On the plain front of a table saw's cabinet, a raised frame in the machine's second colour is to surround an oval badge 244 mm wide, 118 mm high and 3 mm thick, and to shield its edge from knocks. The frame lies on a flat 2.5 mm steel wall that has four 5.5 mm holes, 180 mm to either side of the badge's centre and 134 mm above and below it, reached from inside; from that centre the free wall extends 251 mm to the left, 275 mm to the right, 234 mm down to the plinth and 181 mm up to a handwheel. People brush past it in a dusty shop, it carries no working load, its mass counts towards the machine's limit, and 600 are wanted a year.

Laser-cut mild steel, 4 mm thick, stands 1 mm proud of the 3 mm badge, so a board that slides along the cabinet meets the frame first.

The outline is 410 x 310 mm, which puts the four fixing points 25 mm from its sides and 21 mm from its top and bottom. The window is 284 x 226 mm with 28 mm corner radii. It leaves 20 mm beside the badge and 54 mm above and below, and takes out half the plate, which saves 2 kg.

The face has no holes: M5 studs welded to the back pass through the wall and take their nuts inside. Such a stud has a flange at its foot, 6.5 mm wide and about 1 mm high, which does not enter the wall's 5.5 mm holes and would hold the frame about 1 mm off the wall. The wall's designer is therefore asked to open the four holes to 7.5 mm: the flange then goes in with 0.5 mm to spare all round, and the frame lies flat. An M5 nut is only 8 mm across its flats, so each has a 10 mm washer under it, which bridges the wider hole. Hands and sleeves meet the front edges, so these have a 0.5 mm chamfer on outline and window alike. Powder coating comes after the studs, and covers any heat marks.

The part in OpenSCAD (millimetres):

```openscad
// Front panel. x = 0 is the cabinet's middle, z = 0 the floor and y = 0 the
// wall's outer face, with the frame's front towards -y. PANEL_AT is the
// badge's centre (x, z).

$fn = 96;

PANEL_AT = [-12, 335];
PANEL_SIZE = [410, 310];
PANEL_WINDOW = [284, 226];
PANEL_T = 4;
EDGE_BREAK = 0.5;  // the chamfer on cut edges that a hand meets

PANEL_RADIUS = 6;
WINDOW_RADIUS = 28;
eps = 0.01;

// A rounded rectangle whose edges lean from corner radius r1 to r2;
// size is measured where the corner radius is radius.
module oblong(size, radius, h, r1, r2) {
    hull()
        for (x = [-1, 1], y = [-1, 1])
            translate([x * (size[0] / 2 - radius), y * (size[1] / 2 - radius), 0])
                cylinder(h = h, r1 = r1, r2 = r2);
}

module outline() {
    hull() {
        oblong(PANEL_SIZE, PANEL_RADIUS, PANEL_T - EDGE_BREAK, PANEL_RADIUS, PANEL_RADIUS);
        translate([0, 0, PANEL_T - EDGE_BREAK])
            oblong(PANEL_SIZE, PANEL_RADIUS, EDGE_BREAK, PANEL_RADIUS, PANEL_RADIUS - EDGE_BREAK);
    }
}

module window() {
    translate([0, 0, -eps])
        oblong(PANEL_WINDOW, WINDOW_RADIUS, PANEL_T + 2 * eps, WINDOW_RADIUS, WINDOW_RADIUS);
    translate([0, 0, PANEL_T - EDGE_BREAK - eps])
        oblong(PANEL_WINDOW, WINDOW_RADIUS, EDGE_BREAK + 2 * eps,
               WINDOW_RADIUS - eps, WINDOW_RADIUS + EDGE_BREAK + eps);
}

module front_panel() {
    translate([PANEL_AT[0], 0, PANEL_AT[1]])
        rotate([90, 0, 0])
            difference() {
                outline();
                window();
            }
}

front_panel();
```
